One operator turns a rotary table's worm shaft with this wheel, up to 120 turns a minute and with up to 90 N at the grip. The shaft end is 12 mm in diameter with a 4 × 4 key to DIN 6885; an M5 screw and a 17 mm washer close on the wheel from outside. Behind the wheel a graduated dial with a 36 mm bore must sit on it, true to the shaft and free to be set to zero. A turning grip 16.5 mm across and a short peg 10.5 mm across screw in with M6 studs 9 mm long. At its lowest the shaft's axis is 48 mm above the machine's table, which nothing may touch. The yearly need is 1,500, in a place with coolant and oily hands.

Hand force falls as the grip moves outward, so the wheel uses nearly all the room: 95 mm across, 0.5 mm clear of the machine's table. The grip stands at 39 mm radius, and its own edge stays inside the rim. At 90 N the torque is 3.5 N m.

The room is enough for the wheel but not for the hand. At its lowest the grip passes 0.75 mm above the machine's table, while fingers round it need about 25 mm, so they would be crushed there. A wheel small enough to spare them would be too hard to turn. The rotary table is therefore always set with the back of the rim at least 25 mm beyond the edge of the machine's table, which spares fingers behind the rim too. That back is 157 + 23 = 180 mm from the rotary table's middle, so the machine's table may reach up to 155 mm from there. The body ends at 120 mm on that side and still rests on it. Nothing on the wheel enforces this setting, so the writer of the rotary table's instructions is asked to put this warning with the setting-up: "Fingers can be crushed under the handwheel. Set the rotary table so that the back of the handwheel's rim stands at least 25 mm beyond the edge of the machine's table."

The wheel is cast in iron, then turned, broached and chromed. The rim is 11 mm thick, enough for the 9 mm studs, and its edges are rounded 1.5 mm for the hand. Two M6 holes lie opposite each other for grip and peg.

At the back a hub of 35.96 mm carries the dial over 16.4 mm. The keyway runs right through, because a broach must pass. A dish 8 mm deep in the front sinks the washer below the rim's face.

The part in CadQuery (millimetres):

```python
"""Handwheel."""

import cadquery as cq

RUN = 0.04
EDGE = 0.5
BOSS_END = 120
SHAFT_END_D = 12
SHAFT_KEY = (16, 4)
HUB_KEY_DEEP = 1.8
LIMIT_T = 8
COLLAR_L = 13
VERNIER_L = 8
DIAL_L = 24
DIAL_GAP = 0.2
# in use the rim's back stands at least 25 mm beyond the edge of the machine's table, to spare fingers
HANDWHEEL_Z, HANDWHEEL_D, HANDWHEEL_L, RIM_W, HUB_D, HUB_L = 157, 95, 34, 11, 36, 30
DISH_D, DISH_FLOOR_D, DISH_DEEP, HUB_NOSE_D = 62, 48, 8, 21
CRANK_R = 39
STUD = (6, 9)
COLLAR_Z = BOSS_END + LIMIT_T + DIAL_GAP
DIAL_Z = COLLAR_Z + COLLAR_L + VERNIER_L + DIAL_GAP

shoulder, rim, floor = DIAL_Z + DIAL_L - HANDWHEEL_Z, HANDWHEEL_L - RIM_W, HANDWHEEL_L - DISH_DEEP

# corners of the half section (diameter, z)
corners = [
    (SHAFT_END_D, 0),
    (HUB_D - RUN, 0),
    (HUB_D - RUN, shoulder),
    (DISH_D - 4, shoulder),
    (DISH_D + 4, rim),
    (HANDWHEEL_D, rim),
    (HANDWHEEL_D, HANDWHEEL_L),
    (DISH_D, HANDWHEEL_L),
    (DISH_FLOOR_D, floor),
    (HUB_NOSE_D + 8, floor),
    (HUB_NOSE_D, HUB_L),
    (SHAFT_END_D, HUB_L),
]

wheel = (
    cq.Workplane("XZ")
    .polyline([(d / 2, z) for d, z in corners])
    .close()
    .revolve(360, (0, 0, 0), (0, 1, 0))
)

# bore and hub mouths, rim, dish floor
wheel = wheel.faces("<Z").edges().chamfer(EDGE)
wheel = wheel.edges(cq.selectors.RadiusNthSelector(-1)).fillet(1.5)
wheel = wheel.edges("%CIRCLE").filter(lambda e: abs(e.Center().z - floor) < 1e-3).fillet(4)

keyway = cq.Workplane("XY").box(
    SHAFT_END_D / 2 + HUB_KEY_DEEP, SHAFT_KEY[1], HUB_L, centered=(False, True, False)
)
stud_holes = (
    cq.Workplane("XY")
    .polarArray(CRANK_R, 0, 360, 2)
    .circle(STUD[0] / 2)
    .extrude(HANDWHEEL_L + 1)
)

result = wheel.cut(keyway).cut(stud_holes)
```
